This is the base of a small racing quadcopter, and 2,000 are needed a year. From the craft's centre, with x across and y toward the tail, four 9 mm wide arms lie on it at 49 degrees to the x axis, held by M3 screws from below at (±15.25, ±15.25) and (±18.8, ±23.8) mm; 6 mm posts take M3 screws at (±12.8, -44) and (±8.7, 27), and two upright guards, 1.5 mm thick, stand lengthwise at (±14.75, -30.8) on tabs 3.45 mm wide and 1.8 mm high. Rotor thrust pulls the plate lengthwise with about 210 N across its middle, cable ties up to 3 mm wide pass near (±7.6, -27), and the craft lands on grass and dust.

The plate has to locate everything above it and take a modest pull, so 2 mm phenolic laminate is enough. Between the arms the outline sweeps in to about 33 mm wide, where 210 N gives 210 / (33 × 2) = 3.2 MPa. Along each arm it reaches 36 mm from the centre, past the outer screw.

All twelve screw holes are 3.2 mm, with a 0.3 mm lead-in on the underside where the screws enter. The plate is routed with that side up, so one hold cuts everything, slots before outline.

The guard slots are 4.4 × 1.6 mm with round ends. A 3.45 mm tab's corners wedge in those ends, about 0.09 mm tight, so the guards stand up during assembly. Two 3.2 mm wide slots pass the cable ties. At the front posts, about 2.5 mm of material remains between hole and edge at the thinnest place, above the lead-in.

CAD program (CadQuery, mm):

```python
"""Bottom plate."""

import math
import cadquery as cq

M3_CLEAR = 3.2
M3_LEAD = 3.8
PLATE_T = 2
SIDE_T = 1.5
ARM_ANGLE = 49  # of each arm, from the cross axis
STACK = 30.5  # the standard square of flight controllers, for M3
EYE = (18.8, 23.8)  # outer clamp screw
FRONT_POST, REAR_POST = (12.8, -44), (8.7, 27)
CAMERA_BAY = 28  # between the side plates; the front standoffs leave room to tilt for mini cameras only
SIDE_X, TAB_Y = (CAMERA_BAY + SIDE_T) / 2, -30.8


def turned(point, angle):
    c, s = math.cos(math.radians(angle)), math.sin(math.radians(angle))
    return (point[0] * c - point[1] * s, point[0] * s + point[1] * c)


def on_arm(along, across, radius, end=1):
    """A corner of a plate, measured along and across the rear (end = 1) or front (-1) arm on the +x side."""
    x, y = turned((along, across), ARM_ANGLE)
    return (x, end * y, radius)


def pair(x, y):
    return [(x, y), (-x, y)]


def four(x, y):
    return pair(x, y) + pair(x, -y)


def about_y(half):
    """All corners of an outline that is symmetric about the y axis."""
    return half + [(-x, y, r) for x, y, r in reversed(half) if x]


STACK_HOLES = four(STACK / 2, STACK / 2)
EYE_HOLES = four(*EYE)
POST_HOLES = pair(*FRONT_POST) + pair(*REAR_POST)
SIN_ARM = math.sin(math.radians(ARM_ANGLE))
ARM_W = 9
BOTTOM_REACH, BOTTOM_WAIST_R = 36, 33  # along each arm, and the sweep between two arms
BOTTOM_NOSE = [(0, -35.8, 8), (10, -48.2, 3), (16.5, -48.2, 3), (18.1, -32, 6)]
BOTTOM_TAIL = [(19.4, 31, 3), (5.5, 31, 3), (0, 26.5, 5)]
BOTTOM_CORNERS = about_y([*BOTTOM_NOSE, on_arm(BOTTOM_REACH, -ARM_W / 2, 2.5, -1),
                          (ARM_W / 2 / SIN_ARM, 0, BOTTOM_WAIST_R),
                          on_arm(BOTTOM_REACH, -ARM_W / 2, 2.5), *BOTTOM_TAIL])
TIE_W, TIE_X, TIE_FROM, TIE_TO = 3.2, 7.6, -29.2, -25
TIE_SLOTS = pair(TIE_X, (TIE_FROM + TIE_TO) / 2)
TAB_SLOT_W = 1.6
TAB_SLOT_L = 4.4
TAB_SLOTS = pair(SIDE_X, TAB_Y)


def blank(corners):
    """The plate inside straight edges through corners (x, y, radius)."""
    body = cq.Workplane("XY").polyline([c[:2] for c in corners]).close().extrude(PLATE_T)
    for x, y, radius in corners:
        corner = cq.selectors.NearestToPointSelector((x, y, PLATE_T / 2))
        body = body.edges("|Z").edges(corner).fillet(radius)
    return body


plate = (
    blank(BOTTOM_CORNERS)
    .faces(">Z").workplane(origin=(0, 0, 0))
    .pushPoints(STACK_HOLES + EYE_HOLES + POST_HOLES)
    .hole(M3_CLEAR)
)

# the lower mouths of the screws' holes
plate = (
    plate.faces("<Z").edges(cq.selectors.RadiusNthSelector(0))
    .chamfer((M3_LEAD - M3_CLEAR) / 2)
)

plate = (
    plate.faces(">Z").workplane(origin=(0, 0, 0))
    .pushPoints(TAB_SLOTS).slot2D(TAB_SLOT_L, TAB_SLOT_W, 90).cutThruAll()
    .faces(">Z").workplane(origin=(0, 0, 0))
    .pushPoints(TIE_SLOTS).slot2D(TIE_TO - TIE_FROM + TIE_W, TIE_W, 90).cutThruAll()
)

result = plate
```
